Datum: drum axis; X aft, Y up.

- Only energy store of a pull-string toy boat. The string turns the drum six times; the spring then drives it back.
- Inner end: drum shaft 4.4 mm across, with a 0.6 mm slit right through.
- Outer end: fixed 2.1 mm post at (−8.6, −10.8). The case's front bridge has its inner face at X −10, Y −7.7 to −4.7.
- Side room: 3.5 mm between flange and cover.
- A curved guard, 10 mm radius about (0.2, 1.3), stands below the drum and may support the coil.
- Torque: at least 1 N mm with the string home; never above 16 N mm, which the gears can bear.
- Fingers can reach the front. Stored wet.
- 100,000 a year.

Two torque limits and six turns between them bound the rate. A strip 3 wide and 0.15 thick, with 660 mm working, gives 190,000 x 3 x 0.15³ / (12 x 660) = 0.24 N mm per radian. With one turn of preload that is 1.5 N mm at home and about 11 after six turns more.

The stress is then 6 x 11 / (3 x 0.15²) = 980 MPa. Extra-hard 301 strip has 1,400 MPa proof stress and suits wet storage. The innermost coil is worked harder, at an estimated 1,200 MPa.

Strip 3 wide leaves 0.5 mm of side room in all. The inner end is a straight 4.2 tab that lies through the shaft's slit and bears on both its edges. The outermost coil stands off the pack and rests on the guard. It then hooks under the post and ends in an upright tail behind the bridge. The tail is straight and only 5 mm long, so that its cut end lies 1.1 mm below the bridge's top, away from fingers. It still laps the bridge by 1.9 mm, which keeps the hook from turning forward on the post. A straight 12.5 mm with a turned-in end beyond it would stand 10.7 mm above the bridge, and the cut end, turned in by only 0.8 mm, would be open to fingers. A spring former makes tab, coils and hook in one pass.

The model, in CadQuery:

```python
"""Spiral spring, drawn in place with the string home, one turn tighter than it leaves the former."""

from math import asin, atan2, copysign, cos, degrees, hypot, radians, sin, sqrt
import cadquery as cq


def polar(radius, angle):
    return cq.Vector(radius * cos(radians(angle)), radius * sin(radians(angle)), 0)


POST_AT = cq.Vector(-8.6, -10.8, 0)
POST_D = 2.1
ARBOR_D = 4.4
SLIT_W = 0.6
STRIP_W = 3
STRIP_T = 0.15
COILS = 17
COIL_PITCH = 0.28
BULGE_ANGLE, BULGE, STAND_OFF = 60, 1.6, 2.8  # the coils bulge up and aft, and the outermost stands off the pack and rests on the guard
TAB_L, TAB_BEND, HOOK_PLAY = 4.2, 0.7, 0.1
TAB_ANGLE = 90 + degrees(asin((SLIT_W - STRIP_T) / ARBOR_D))  # the tab bears on both edges of the slit
TAIL_L = 5  # the tail's cut end stays behind the bridge, 1.1 below its top, away from fingers


def spring_path():
    """The strip's centre line from its inner tip: start, heading and moves. A move is a length, or (radius, angle to the left)."""
    # the tab's bend runs into a first coil about the arbor
    tab_out = TAB_L - ARBOR_D / 2
    eye_r, lean = hypot(tab_out, TAB_BEND) + TAB_BEND, degrees(atan2(TAB_BEND, tab_out))
    # how far out the coils cross the line of the bulge, on its close and its wide side in turn
    crossings = [eye_r + reach for k in range(COILS + 1) for reach in (k * COIL_PITCH, (k + 0.5) * COIL_PITCH + BULGE)][:-1]
    crossings[-2] += STAND_OFF
    *radii, outer_r = [(a + b) / 2 for a, b in zip(crossings, crossings[1:])]
    moves = [TAB_L, (TAB_BEND, 90 + lean), (eye_r, BULGE_ANGLE + 180 - TAB_ANGLE - lean), *[(radius, 180) for radius in radii]]
    # the last coil comes down at the bow, turns under the post and ends in an upright tail
    hook_r = (POST_D + STRIP_T + HOOK_PLAY) / 2
    to_post = POST_AT - polar(crossings[-2] - outer_r, BULGE_ANGLE)
    run = sqrt(to_post.Length ** 2 - (outer_r + hook_r) ** 2)
    down = degrees(atan2(to_post.y, to_post.x) + atan2(outer_r + hook_r, run)) % 360
    moves += [(outer_r, down - BULGE_ANGLE - 90), run, (hook_r, 90 - down), TAIL_L]
    return polar(-ARBOR_D / 2, TAB_ANGLE), TAB_ANGLE, moves


start, heading, moves = spring_path()
at, way = start, heading
path = cq.Workplane("XY").moveTo(start.x, start.y)
for move in moves:
    if isinstance(move, tuple):
        radius, angle = move
        reach = copysign(radius, angle)
        centre = at + polar(reach, way + 90)
        middle = centre - polar(reach, way + 90 + angle / 2)
        at = centre - polar(reach, way + 90 + angle)
        way += angle
        path = path.threePointArc((middle.x, middle.y), (at.x, at.y))
    else:
        at = at + polar(move, way)
        path = path.lineTo(at.x, at.y)

result = (
    cq.Workplane(cq.Plane(origin=start, xDir=(0, 0, 1), normal=polar(1, heading)))
    .rect(STRIP_W, STRIP_T)
    .sweep(path, transition="transformed")
)
```
